This is the frame under a robot vacuum that keeps the brush roller in place. Owners take it off with their fingers to clean out hair. x lies along the roller, y runs rearward from its axis, z up from the floor.

- Roller: axis at z 19, sweeps radius 20 from x −59 to 59, with discs 26 across out to ±61.
- Its left bearing cap, 16 across, lies at x −76 to −62.5. It needs support from below, and must not slide left out of the drive. Its pocket in the robot, 16.5 wide and open below, runs on to x −81.3.
- Robot's underside: z 12. Ledges inside it, top at z 19.9, lie at x ±40 and 26.1 before and behind the axis, above openings 9.6 wide.
- A rubber strip, 118 × 5, is glued to the guard's underside at y 18.5 to 23.5.
- Free room: x −85 to 66, y −38 to 31; beyond |x| 48, forward to −50.
- Stay 5 mm off the floor and ride over 10 mm door bars; the robot weighs 2.5 kg.
- 100,000 a year.

The guard is a shallow ABS tray, 148 × 60, with its underside at z 6.5 and walls of 1.8. Its sides slope by 10°, so edges don't catch. The mouth is 125 × 35: at the plate's upper face the bristles are 16.9 from the middle, and the opening starts at 17.6.

Four snap arms, each 8 wide, reach up to the ledges. An arm stands 11.7 above the plate, is 1.5 thick and bends by 0.64 to pass its ledge, so it strains 1.5 × 1.5 × 0.64 / 11.7² = 1.1%, which ABS stands many times. The front barbs are ramped and let go when pulled; the rear ones are square, so the guard swings off them like a hinge. Windows beside the arms let the mould form the barbs without slides.

A rib under the bearing cap carries the roller. A tongue stands 0.1 behind the cap's end and keeps the roller in its drive.

In front, two skids rise at 17° to the robot's underside, and lift it over a bar instead of letting the edge hit it.

CAD program (FreeCAD, mm):

```python
"""Roller guard."""

import math
import FreeCAD as App
import Part
from FreeCAD import Vector

SIDES = (1, -1)  # +x, called right, and -x
DRAFT = 1
SHUT_DRAFT = 3
BARB, BARB_RAMP = 0.75, 55  # of snap arms; a ramped barb stands 35 degrees to the pull, and lets go at 9 N
HOOK_SEAT = 0.27  # where a snap arm's barb starts
FLOOR = 12
ROLLER_Z = 19
CORE_L = 118
TUNNEL_RIGHT = 63.5
CAP_POCKET = -81.3
CAP_D = 16
CAP_L = 13.5
GUARD_Z, GUARD_HOOKS, GUARD_HOOK_Y, GUARD_CATCH = 6.5, 40, 25.7, 20


def lean(height, angle=SHUT_DRAFT):
    return height * math.tan(math.radians(angle))


def rectangle(x0, x1, y0, y1, z, corner=0):
    if not corner:
        return Part.makePolygon([Vector(x0, y0, z), Vector(x1, y0, z), Vector(x1, y1, z), Vector(x0, y1, z), Vector(x0, y0, z)])
    centers = [(x1 - corner, y1 - corner), (x0 + corner, y1 - corner), (x0 + corner, y0 + corner), (x1 - corner, y0 + corner)]
    arcs = [Part.makeCircle(corner, Vector(x, y, z), Vector(0, 0, 1), 90 * i, 90 * i + 90) for i, (x, y) in enumerate(centers)]
    edges = []
    for arc, following in zip(arcs, arcs[1:] + arcs[:1]):
        edges += [arc, Part.makeLine(arc.Vertexes[-1].Point, following.Vertexes[0].Point)]
    return Part.Wire(edges)


def block(x0, x1, y0, y1, z0, z1, corner=0, angle=DRAFT):
    """Stands the outline at z0 and narrows it toward z1; a negative angle widens it."""
    inset = lean(abs(z1 - z0), angle)
    start = rectangle(x0, x1, y0, y1, z0, corner)
    end = rectangle(x0 + inset, x1 - inset, y0 + inset, y1 - inset, z1, corner - inset if corner else 0)
    return Part.makeLoft([start, end], True, True)


def pad(length, width, z0, z1, corner=0, angle=DRAFT):
    return block(-length / 2, length / 2, -width / 2, width / 2, z0, z1, corner, angle)


def across(points, x0, x1):
    """An outline in y and z, drawn along x."""
    outline = Part.makePolygon([Vector(x0, y, z) for y, z in points + points[:1]])
    return Part.Face(outline).extrude(Vector(x1 - x0, 0, 0))


def snap_hook(length, ramp=0, width=8):
    """A snap arm that stands on z = 0, its barb toward +y and its catch at z = length. It leans as far as the steel beside it needs to shut."""
    back, foot, tip = HOOK_SEAT, HOOK_SEAT - lean(length), length + lean(BARB, ramp)
    hook = across([(foot - 1.5, 0), (foot, 0), (back, length), (back + BARB, tip), (back + BARB, tip + 0.5), (back - 0.3, tip + 2.5), (back - 1.05, tip + 2.5)], -width, width)
    return hook.common(pad(width, 10, 0, tip + 2.5))


def hook_window(length, ramp=0, width=8, reach=2.5):
    """The steel that reaches a snap arm's catch through its root plate."""
    back, foot, tip = HOOK_SEAT, HOOK_SEAT - lean(length), length + lean(BARB, ramp)
    window = across([(foot, 0), (reach, 0), (reach - lean(tip), tip), *[(back + BARB, tip)] * bool(ramp), (back, length)], -width, width)
    return window.common(pad(width + 2, 10, 0, tip, angle=SHUT_DRAFT))


GUARD_HOOK_PLACES = [App.Placement(Vector(x, end * GUARD_HOOK_Y, GUARD_Z), App.Rotation(Vector(0, 0, 1), 90 - end * 90)) for x in (GUARD_HOOKS, -GUARD_HOOKS) for end in SIDES]
GUARD_RAMPS = [0, BARB_RAMP] * 2  # pulled down in front, the guard swings off its rear hooks

top, mouth, half = GUARD_Z + 1.8, 17.6, 30
left, right = CAP_POCKET - 1.7, TUNNEL_RIGHT + 1.5
guard = block(left, right, -half, half, FLOOR, GUARD_Z, 3, angle=10)
guard = guard.cut(block(left + 1.8, right - 1.8, -half + 1.8, half - 1.8, FLOOR, top, 1.5, angle=10))
guard = guard.cut(block(-CORE_L / 2 - 4, CORE_L / 2 + 3.4, -mouth, mouth, GUARD_Z, top, 2, angle=-DRAFT))
# A rib carries the end cap, and a tongue behind it keeps the roller in its socket
guard = guard.fuse(block(-CORE_L / 2 - 3.5 - CAP_L, -CORE_L / 2 - 6, -1, 1, top, ROLLER_Z - CAP_D / 2 - 0.05))
guard = guard.fuse(block(-CORE_L / 2 - 5.9 - CAP_L, -CORE_L / 2 - 3.6 - CAP_L, -6.5, 6.5, top, ROLLER_Z - 3))
for place, ramp in zip(GUARD_HOOK_PLACES, GUARD_RAMPS):
    guard = guard.fuse(snap_hook(GUARD_CATCH - GUARD_Z, ramp).transformed(place.toMatrix()))
    guard = guard.cut(hook_window(GUARD_CATCH - GUARD_Z, ramp).transformed(place.toMatrix()))
# skids that ride up a step
slope = across([(-half - 15, FLOOR - 0.6), (1 - half, GUARD_Z), (2 - half, GUARD_Z), (2 - half, FLOOR), (-half - 15, FLOOR)], left, right)
for side in SIDES:
    skid = block(side * 54 - 1, side * 54 + 1, -half - 14, -half + 1.5, FLOOR, GUARD_Z)
    guard = guard.fuse(skid.common(slope))

result = guard.removeSplitter()
Part.show(result)
```
